- A block of fins for an outdoor condenser. Seven blocks in a row fill the 350 mm between two end plates; 21,000 blocks a year.
- The coil gives off about 2 kW to some 680 m³/h of outdoor air and needs at least 3.5 m² of fin surface in all.
- Tubes: 22 of copper, 7.94 mm outside, pushed through and then expanded to 8.2 mm. From the air-inlet face and mid-height: eleven at depth 33.0 and eleven at depth 11.0, each row at 25.4 pitch. The deeper row's top tube is at +133.35, the other's at +120.65.
- Room: 50 mm deep, 288 mm high.
- Dusty, wet air; heat must pass from tube to fin for years without solder.

Heat crosses from copper to fin only by contact, so each hole gets a drawn collar. Its 8.15 mm bore lets the tube slide in with 0.2 mm to spare; expansion to 8.2 mm then makes it 0.05 mm tight.

The collars also set the pitch. Each fin stands on the one before, so the press counts off 25 fins at 2 mm and the block needs no spacers. Seven blocks of 50 mm fill the span. For that the 25th fin has the same collars as the others, standing 1.85 mm beyond it, and the next block or the end plate bears on them. Without them a block is only 48.15 mm long, and seven come to 337.05 mm, 12.95 less than the span, with nothing to hold them apart.

A fin is 44 x 282.7 mm, which leaves 8 mm from the outermost tube centres to the top and bottom edges. Less its holes, it has 11,290 mm² a side; 2 x 25 x 11,290 gives 0.56 m² a block and 3.95 m² for seven, above the 3.5 asked.

The strip is aluminium 3003-H14, 0.15 mm thick: it conducts well and is soft enough to draw collars. At this number a fin press is the natural process.

CAD program (CadQuery, mm):

```python
"""Condenser fins."""

from math import radians, sin
import cadquery as cq

TUBE_PITCH = 25.4
COLLAR = 8.15
ROW_PITCH = TUBE_PITCH * sin(radians(60))
COIL_DEPTH, FIN_MARGIN = 44, 8
FIN = 0.15
FIN_PITCH = 2
PACK_FINS = 25
CONDENSER_TUBES = 22


def fin_height(tubes):
    return (tubes - 1) * TUBE_PITCH / 2 + 2 * FIN_MARGIN


def tube_centres(tubes):
    """From the top down, the rear row first."""
    return [((COIL_DEPTH + (-1) ** k * ROW_PITCH) / 2, ((tubes - 1) / 2 - k) * TUBE_PITCH / 2) for k in range(tubes)]


tubes = CONDENSER_TUBES

fins = (
    cq.Workplane("XY")
    .pushPoints([(0, 0, k * FIN_PITCH) for k in range(PACK_FINS)])
    .box(COIL_DEPTH, fin_height(tubes), FIN, centered=(False, True, False))
)
collars = (
    cq.Workplane("XY")
    .pushPoints(tube_centres(tubes))
    .circle(COLLAR / 2 + FIN)
    .extrude(PACK_FINS * FIN_PITCH)  # the last fin's collars space the next block
)
holes = (
    cq.Workplane("XY")
    .pushPoints(tube_centres(tubes))
    .circle(COLLAR / 2)
    .extrude(PACK_FINS * FIN_PITCH)
)
pack = fins.union(collars, clean=False).cut(holes, clean=False)

result = pack
```
